One bay of a shallow steel roof, from ridge to eave, between two similar sheets. Measure u down the 3° slope from the ridge line, y along the ridge from the bay's middle, and heights square to the slope from the roof's underside.

- The bay is 1075 wide. A rafter supports it 12.5 from its middle; nothing stands under its two joints.
- Roof beams run along the ridge and the eave, with 2272 clear between them, from u = 91 to 2363.
- Snow is 1 kN/m².
- At the ridge a cover, screwed to other sheets, leaves room for an edge between u = 8 and 14, up to 25 high.
- The eave must overhang a wall at u = 2443 and may reach u = 2510.
- The neighbours' eaves show a band at u = 2503, whose lower edge is 120 below the underside; this one lines up.
- Joints must be watertight.
- 120 pieces a year, outdoors.

Snow decides the shape. A flat 2 mm sheet would sag at the joints, where there is no rafter, so I fold each joint edge down into a rib 60 mm deep that reaches from beam to beam. Each rib takes about 0.275 N/mm over 2272 mm, or 177 N·m. Counting 50 mm of the sheet as its upper flange, that is about 90 MPa. No extra rafter is needed.

The rest comes from the same DC01 blank, cut by laser. The ridge edge turns up 15 mm, which keeps water out under the cover. The eave edge turns down to the neighbours' line at u = 2503 and then 38 mm inward, which stiffens the visible band.

Short reliefs at the rib ends let the folds run free, and the seam weld to the next sheet closes them. There are no holes in the sheet.

The part in CadQuery (millimetres):

```python
"""Plain roof sheet."""

import cadquery as cq

SHEET = 2
PANEL_R = 4
PANEL_BEND = PANEL_R + SHEET
SEAM = 8  # from the ridge line to the sheet's upper edge
DEPTH = 4400
ROOF_RUN, OVERHANG, FASCIA_H, UPSTAND = 2503, 100, 118, 15
ROOF_EDGES, ROOF_RIB, ROOF_RIB_RUN = (-OVERHANG, 1675, 2725, 3800, DEPTH + OVERHANG), 60, (91, 2363)  # the sheets meet between the rafters, in ribs from beam to beam

k = 2
half = (ROOF_EDGES[k + 1] - ROOF_EDGES[k]) / 2
bend = 2 * SHEET  # outside radius of the sheet's own bends

# upstand, roof, fascia and lip
sheet = (
    cq.Workplane("XZ")
    .moveTo(SEAM, UPSTAND)
    .lineTo(SEAM, bend)
    .tangentArcPoint((SEAM + bend, 0), relative=False)
    .lineTo(ROOF_RUN - bend, 0)
    .tangentArcPoint((ROOF_RUN - SHEET, -SHEET), relative=False)
    .lineTo(ROOF_RUN - SHEET, -FASCIA_H + SHEET)
    .tangentArcPoint((ROOF_RUN - bend, -FASCIA_H), relative=False)
    .lineTo(ROOF_RUN - 38, -FASCIA_H)
    .lineTo(ROOF_RUN - 38, -FASCIA_H - SHEET)
    .lineTo(ROOF_RUN - bend, -FASCIA_H - SHEET)
    .tangentArcPoint((ROOF_RUN, -FASCIA_H + SHEET), relative=False)
    .lineTo(ROOF_RUN, -SHEET)
    .tangentArcPoint((ROOF_RUN - bend, SHEET), relative=False)
    .lineTo(SEAM + bend, SHEET)
    .tangentArcPoint((SEAM + SHEET, bend), relative=False)
    .lineTo(SEAM + SHEET, UPSTAND)
    .close()
    .extrude(half, both=True)
)

# room for the ribs along both edges
rib_middle = sum(ROOF_RIB_RUN) / 2
rib_length = ROOF_RIB_RUN[1] - ROOF_RIB_RUN[0]
windows = (
    cq.Workplane("XY")
    .pushPoints([(rib_middle, s * (half - PANEL_BEND / 2)) for s in (-1, 1)])
    .rect(rib_length + 2 * SHEET, PANEL_BEND)
    .extrude(UPSTAND, both=True)
)

rib = (
    cq.Workplane("YZ", origin=(ROOF_RIB_RUN[0], 0, 0))
    .moveTo(half - 2 * PANEL_BEND, SHEET)
    .lineTo(half - PANEL_BEND, SHEET)
    .tangentArcPoint((half, -PANEL_R), relative=False)
    .lineTo(half, -ROOF_RIB)
    .lineTo(half - SHEET, -ROOF_RIB)
    .lineTo(half - SHEET, -PANEL_R)
    .tangentArcPoint((half - PANEL_BEND, 0), relative=False)
    .lineTo(half - 2 * PANEL_BEND, 0)
    .close()
    .extrude(rib_length)
)

result = sheet.cut(windows).union(rib).union(rib.mirror("XZ"))
```
